The thin ABS top of a simulator cart needs a support near its rear, 100 a year, strong enough for somebody who leans on the top with 300 N. With x from the cart's middle and heights from the floor, the deck's inner face is a given curve about 823 mm high in the middle; below it, plastic ribs offer a footing at 655 mm, from x 149 outward on both sides, and a 25 mm square steel cross tube with its axis at 632.5 mm has pilot holes for 4.2 mm tapping screws in its rear face at x ±116. The storage space under the deck should stay open between x ±100 and up to about 770 mm, and the deck ends at x ±180.

An arch leaves the storage free and brings the load down at the sides. I cut it from 10 mm ABS sheet, which bonds to the deck along its whole upper edge, with 0.1 mm left for the glue at the front face. The deck rises about 0.8 mm over the sheet's thickness and the edge is cut square, so the gap opens to about 0.9 mm at the rear face, and the joint needs a gap-filling adhesive.

The crown starts at 780 mm, so it is about 43 mm deep. If the whole 300 N lands in the middle of the 298 mm between the footings, the moment is 22.4 N m and the stress 22,400 / 3,080 mm³ = 7.3 MPa, low for ABS even before the deck helps.

Each side does two jobs. An outer shoulder, out to x 176, stands on the footing at 655 mm and takes the weight. An inner leg reaches down to 621.5 mm behind the steel tube and is screwed to it through a 4.5 mm hole, which keeps the deck from lifting or sliding. The legs' inner edges are at x 104 up to a rounded knee at 690 mm and lean out from there to x 135 at the crown, where a 20 mm radius leads the load from the arch into them.

CAD program (build123d, mm):

```python
"""Deck rear rib. Its legs reach down behind the steel cross tube and are screwed to it.

Drawn lying flat: x from the cart's middle, y the height from the floor; z = 0 is the rear face, and z = 10 lies on the tube.
"""

import functools
from build123d import *

SIDES = (-1, 1)  # left, right
CLEAR = {3: 3.4, 4: 4.5, 5: 5.5, 6: 6.6, 8: 9}
UP = (0, 0, 1)
ON = (Align.CENTER, Align.CENTER, Align.MIN)
TOP = 830
REAR = 325
WALL = 4
GLUE = 0.1  # bond line
SEAM_X = 180
BODY_ROWS = [  # the inside of the shells: z, front y, crease x and y, ridge x and y, valley x and y, belly x, rear corner x
    (-60, -304, 133, -298, 223, -269, 237, -124, 294, 257),
    (60, -310, 131, -303, 223, -267, 237, -124, 295, 257),
    (190, -320, 129, -312, 223, -257, 236, -121, 296, 257),
    (320, -328, 127, -319, 223, -242, 233, -114, 295, 253),
    (430, -331, 126, -322, 223, -216, 230, -99, 288, 237),
    (519, -326, 126, -317, 222, -186, 227, -75, 270, 216),
    (579, -316, 127, -306, 221, -157, 224, -50, 234, 198),
    (624, -303, 128, -292, 221, -121, 219, -20, 206, 191),
    (668, -287, 130, -274, 221, -78, 213, 20, 202, 190),
    (709, -262, 135, -246, 219, -12, 209, 75, 200, 190),
    (742, -224, 145, -204, 214, 61, 206, 130, 198, 190),
    (766, -164, 160, -131, 208, 128, 202, 178, 196, 190),
    (789, -74, 178, -30, 203, 178, 199, 212, 195, 190),
    (808, 35, 189, 78, 199, 211, 197, 234, 194, 190),
    (822, 135, 190, 165, 195, 230, 194, 246, 192, 189),
    (826, 195, 171, 208, 181, 238, 181, 252, 180, 177),
]
RIB_T = 10
DECK_RIB_X, DECK_SCREW_X = SEAM_X - 4, 116
POLE_Y = 245
COLUMN_W = 100
COLUMN_FRONT = POLE_Y - COLUMN_W / 2
RAIL_H = 30
TUBE = 25
FRAME_X = 160
FRAME_LEVELS = (372.5, 632.5)
SLIDE_T = 6
SLIDE_Y = COLUMN_FRONT - RAIL_H - SLIDE_T
RIB_Z = [z + TUBE / 2 for z in FRAME_LEVELS]


def to_left(corners):
    """The same corners on the left."""
    return [(-x, *rest) for x, *rest in corners]


def aim(at, way):
    """The place whose z axis points along way."""
    return Location(Plane(tuple(at), z_dir=way))


def holes(points, way, d, depth, mouth=0.0):
    """Holes from these points along way; mouth is the diameter of a 90 degree chamfer or countersink."""
    with Locations(*[aim(p, way) for p in points]):
        Cylinder(d / 2, depth, align=ON, mode=Mode.SUBTRACT)
        if mouth:
            Cone(mouth / 2, d / 2, (mouth - d) / 2, align=ON, mode=Mode.SUBTRACT)


def outline(corners):
    """A sketch through corners (x, y) or (x, y, radius)."""
    with BuildSketch() as sketch:
        Polygon(*[c[:2] for c in corners], align=None)
        for x, y, radius in (c for c in corners if len(c) > 2):
            fillet(sketch.vertices().sort_by_distance((x, y, 0))[0], radius)
    return sketch.sketch


def guide(row):
    """The control points of one level of the body, all the way round from the middle of the rear."""
    z, front, cx, cy, rx, ry, vx, vy, belly, rear = row
    back = REAR - WALL - 13 * (z == TOP - WALL)
    draft, flat = 0.09 * max(rear - 190, 0), min(rear - 41, SEAM_X - 8)  # the side shell's rear face leans forward
    nose, crease, ridge, valley, corner = (Vector(x, y, z) for x, y in ((cx / 2, front), (cx, cy), (rx, ry), (vx, vy), (rear, back - 1.5 * draft)))
    side = [Vector(x, vy + (back - vy) * f, z) for x, f in ((vx + (belly - vx) * 0.85, 0.22), (belly, 0.5), (rear + (belly - rear) * 0.8, 0.72))]
    half = [nose, crease + (nose - crease) * 0.28, crease, crease + (ridge - crease) * 0.16, ridge + (crease - ridge) * 0.3, ridge, ridge + (valley - ridge) * 0.35,
            valley, *side, corner + (side[2] - corner) * 0.5, corner, Vector(rear - 21, back - draft, z), Vector(flat, back, z), Vector(flat / 2, back, z)]
    return [(0, back, z), *((-p.X, p.Y, z) for p in half[::-1]), (0, front, z), *map(tuple, half)]


def blend(points, t):
    """The point at t on the cubic B-spline of these control points."""
    i = min(max(int(t), 0), len(points) - 4)
    s = t - i
    weights = ((1 - s) ** 3, 3 * s**3 - 6 * s**2 + 4, -3 * s**3 + 3 * s**2 + 3 * s + 1, s**3)
    return tuple(sum(p[k] * w for p, w in zip(points[i:i + 4], weights)) / 6 for k in range(3))


@functools.cache
def skin(depth=0.0):
    """The body as one solid, lofted through its levels, this far under its outer face."""
    rows = [[r[-1], *r, *r[:2]] for r in map(guide, BODY_ROWS)]
    first, last = ([tuple(2 * p - q for p, q in zip(u, v)) for u, v in zip(a, b)] for a, b in (rows[:2], rows[:-3:-1]))
    columns = list(zip(first, *rows, last))
    around, levels, step = 2 * (len(columns) - 3), 2 * (len(rows) - 1), 0.01
    sections = []
    for j in range(levels + 1):
        here, above = ([blend(c, j / 2 + d) for c in columns] for d in (0, step))
        points = []
        for t in (i / 2 for i in range(around)):
            p = Vector(blend(here, t))
            normal = (Vector(blend(here, t + step)) - Vector(blend(here, t - step))).cross(Vector(blend(above, t)) - p).normalized()
            q = p + normal * (WALL - depth)
            points.append(Vector(q.X, q.Y, TOP - depth if j else p.Z) if j in (0, levels) else q)
        sections.append(Wire([Edge.make_spline(points, periodic=True, parameters=list(range(around + 1)))]))
    return Solid.make_loft(sections)


def former(plane, corners, gap=GLUE):
    """What the shells leave of these corners in that plane. Ribs are bonded while a jig holds them by their screw holes."""
    return plane.to_local_coords(skin(WALL + gap).intersect((plane * outline(corners)).face()).face())


def deck_rib(y, leg):
    """An arch that is bonded under the deck and stands on the plastic ribs at both sides"""
    half = [(DECK_RIB_X, 900), (DECK_RIB_X, RIB_Z[1] + RIB_T), *leg]
    with BuildPart() as rib:
        extrude(former(Plane.XZ.offset(RIB_T - y), half[::-1] + to_left(half)), RIB_T, UP)
    return rib.part


DECK_RIB_Y = (40, SLIDE_Y + RIB_T)
FRAME_INSIDE = FRAME_X - TUBE / 2

outer, inner, low = FRAME_INSIDE - 6, DECK_SCREW_X - 12, FRAME_LEVELS[1] - 11
with BuildPart() as rib:
    add(deck_rib(DECK_RIB_Y[1], [(outer, RIB_Z[1] + RIB_T, 3), (outer, low, 5), (inner, low, 5), (inner, 690, 40), (135, 780, 20)]))
    holes([(s * DECK_SCREW_X, FRAME_LEVELS[1], 0) for s in SIDES], UP, CLEAR[4], RIB_T)

result = rib.part
```
